House a heater controller in a sloping steel panel. Datum: the panel's outer face at its window's centre, y up the slope.

The panel is 1.2 mm thick; the window is 114.6 × 74.6 mm. A second controller sits 146 mm to the side, and a lever slot starts at y = 49. The case must go in from the front without tools.

The 106 × 67 mm board carries mains. Its front face lies 5.5 mm behind the datum, with holes at (±48.5, ±29); parts behind it need cover to 24 mm, where a separate back, held by the same screws, takes over: a live heat sink reaches 27.4 mm. On the board stand a 40.2 × 12.8 mm display at (0, 21) and 3 mm lamps at x = ±25.5, y = 12, 18, 24, 30, and at (-27, -14). Keys 11.5 mm wide sit at y = -25: a round one at x = -27, square ones at -9, 9 and 27.

A glued fascia, 120 × 73 × 0.5 mm, closes the front flush. Inside air reaches 53 °C. 2,000 a year.

Mains on the board calls for a flame-retardant plastic, so the case is injection moulded in ABS V0. A 128 × 80 mm bezel covers the window's edge and leaves 18 mm to the next controller. Behind it a frame 24 mm deep surrounds the board, with walls from 2.2 mm at the bezel to 1.7 mm at the rim for draft.

Four tongues in the short sides snap behind the panel. Each is 10 mm wide and 15 mm long, with a 1.1 mm barb. After the window's 0.3 mm of play, a barb bends in by 0.8 mm, a strain of about 1.5 × 2 × 0.8/15² = 1%. A small opening in the bezel above each barb lets the mould form it without slides, and the fascia hides these openings.

The fascia lies in a recess 0.5 mm deep. The key openings leave 0.3 mm all round. Four bosses, 5.5 mm long, set the board's distance and take its screws.

CAD program (FreeCAD, mm):

```python
"""Case."""

import FreeCAD as App
import Part
from FreeCAD import Vector
from math import radians, tan

SIDES = (-1, 1)  # left and right, or bottom and top
SHEET_T = 1.2
PAINT_ROOM = 0.3
BEZEL_W, BEZEL_H, BEZEL_T, BEZEL_R = 128, 80, 2.5, 5
OVERLAY_W, OVERLAY_H, OVERLAY_T, OVERLAY_R, FILM_T = 120, 73, 0.4, 3, 0.1
CASE_W = 114
CASE_H = 74
CASE_DEPTH = 24
CASE_WALL = 2.2
CLIP_Y, CLIP_W, CLIP_L, CLIP_SLOT, BARB = 15, 10, 15, 3, 1.1
DISPLAY_Y = 21
DISPLAY_W = 40.2
DISPLAY_H = 12.8
KEY_SIZE = 11.5
KEY_PITCH = 18
KEY_Y = -25
KEY_PLAY = 0.3
KEYS = [((k - 1.5) * KEY_PITCH, KEY_Y) for k in range(4)]
LAMP_X = 25.5
LAMP_PITCH = 6
LAMP_D = 3
LAMPS = [(s * LAMP_X, DISPLAY_Y + (1.5 - k) * LAMP_PITCH) for s in SIDES for k in range(4)] + [(KEYS[0][0], -14)]
BOARD_GAP = 5.5
BOSSES = [(s * 48.5, t * 29) for s in SIDES for t in SIDES]

X_AXIS = Vector(1, 0, 0)
Z_AXIS = Vector(0, 0, 1)


def centred_box(width, height, thickness, x=0, y=0, z=0):
    """A box centred on x and y that stands on z."""
    return Part.makeBox(width, height, thickness, Vector(x - width / 2, y - height / 2, z))


def rounded_box(width, height, radius, thickness, x=0, y=0, z=0):
    """A centred box with rounded upright edges."""
    box = centred_box(width, height, thickness, x, y, z)
    upright = [e for e in box.Edges if abs(e.Vertexes[0].Z - e.Vertexes[1].Z) > thickness / 2]
    return box.makeFillet(radius, upright)


def tapered_box(width, height, length, inset_x, inset_y):
    """A centred box on z = 0 whose sides lean in by the insets at the top."""
    x, y = width / 2, height / 2
    wedge = Part.makeWedge(
        -x, 0, -y, -y + inset_y, -x + inset_x,
        x, length, y, y - inset_y, x - inset_x,
    )
    return wedge.rotated(Vector(), X_AXIS, 90)


def tapered_rounded_box(width, height, radius, length, taper):
    """A centred box on z = 0 with conical corners, narrower at the top."""
    inset = length * tan(radians(taper))
    x, y = width / 2 - radius, height / 2 - radius
    parts = [
        tapered_box(width, 2 * y, length, inset, 0),
        tapered_box(2 * x, height, length, 0, inset),
    ]
    for k, (cx, cy) in enumerate([(x, y), (-x, y), (-x, -y), (x, -y)]):
        corner = Part.makeCone(radius, radius - inset, length, Vector(), Z_AXIS, 90)
        parts.append(corner.rotated(Vector(), Z_AXIS, 90 * k).translated(Vector(cx, cy, 0)))
    return parts[0].multiFuse(parts[1:]).removeSplitter()


def key_shapes(play=0):
    """The round power key and three square ones."""
    size = KEY_SIZE + 2 * play
    keys = [rounded_box(size, size, 1 + play, BEZEL_T, x, y) for x, y in KEYS[1:]]
    keys.append(Part.makeCylinder(KEY_SIZE / 2 + play, BEZEL_T, Vector(*KEYS[0], 0)))
    return keys


CLIPS = [
    App.Placement(Vector(s * CASE_W / 2, t * CLIP_Y, 0), App.Rotation(Z_AXIS, 90 - 90 * s))
    for s in SIDES
    for t in SIDES
]
CLIP_TOP = -SHEET_T - PAINT_ROOM


def at_clips(shape):
    """A copy of the shape at each clip."""
    copies = []
    for clip in CLIPS:
        placed = shape.copy()
        placed.Placement = clip
        copies.append(placed)
    return copies


def clip_room():
    """What frees a clip: a window over it, hidden by the overlay, and a slot on each side."""
    window = centred_box(
        CASE_WALL + 2, CLIP_W + 2 * CLIP_SLOT, BEZEL_T - CLIP_TOP, x=-0.75, z=CLIP_TOP
    )
    inset = CLIP_L * tan(radians(1))
    slot = tapered_box(CASE_WALL + 2, CLIP_SLOT, CLIP_L, inset, inset).rotated(Vector(), X_AXIS, 180)
    slots = [slot.translated(Vector(-0.75, t * (CLIP_W + CLIP_SLOT) / 2, CLIP_TOP)) for t in SIDES]
    return window.multiFuse(slots)


case = tapered_rounded_box(CASE_W, CASE_H, 3, CASE_DEPTH, 0.6).rotated(Vector(), X_AXIS, 180)
grown = 2 * CASE_DEPTH * tan(radians(0.6)) - 2 * CASE_WALL
inside = tapered_rounded_box(CASE_W + grown, CASE_H + grown, 1.3, CASE_DEPTH, 0.6)
case = case.cut(inside.translated(Vector(0, 0, -CASE_DEPTH)))

bezel = rounded_box(BEZEL_W, BEZEL_H, BEZEL_R, BEZEL_T)
bezel = bezel.makeFillet(1, [e for e in bezel.Edges if e.CenterOfMass.z > BEZEL_T - 0.01])
overlay_room = rounded_box(
    OVERLAY_W + 0.4, OVERLAY_H + 0.4, OVERLAY_R + 0.2, OVERLAY_T + FILM_T, z=BEZEL_T - OVERLAY_T - FILM_T
)
case = case.fuse(bezel).cut(overlay_room)

openings = key_shapes(KEY_PLAY)
openings.append(centred_box(DISPLAY_W + 0.6, DISPLAY_H + 0.6, BEZEL_T, y=DISPLAY_Y))
openings += [Part.makeCylinder(LAMP_D / 2 + 0.1, BEZEL_T, Vector(x, y, 0)) for x, y in LAMPS]
for opening in openings:
    case = case.cut(opening)

for x, y in BOSSES:
    boss_foot = Vector(x, y, -BOARD_GAP)
    boss = Part.makeCone(2.5, 2.6, BOARD_GAP, boss_foot)
    pilot = Part.makeCone(0.9, 0.83, BOARD_GAP + 0.4, boss_foot)
    case = case.fuse(boss).cut(pilot)

barb_y = CLIP_W / 2 - 1
barb_profile = [(-0.5, CLIP_TOP), (-0.5, CLIP_TOP - 8), (BARB, CLIP_TOP - 0.6), (BARB, CLIP_TOP)]
barb_points = [Vector(x, -barb_y, z) for x, z in barb_profile]
barb = Part.Face(Part.makePolygon(barb_points + barb_points[:1])).extrude(Vector(0, 2 * barb_y, 0))
for room in at_clips(clip_room()):
    case = case.cut(room)
case = case.multiFuse(at_clips(barb)).removeSplitter()

result = case
Part.show(result)
```
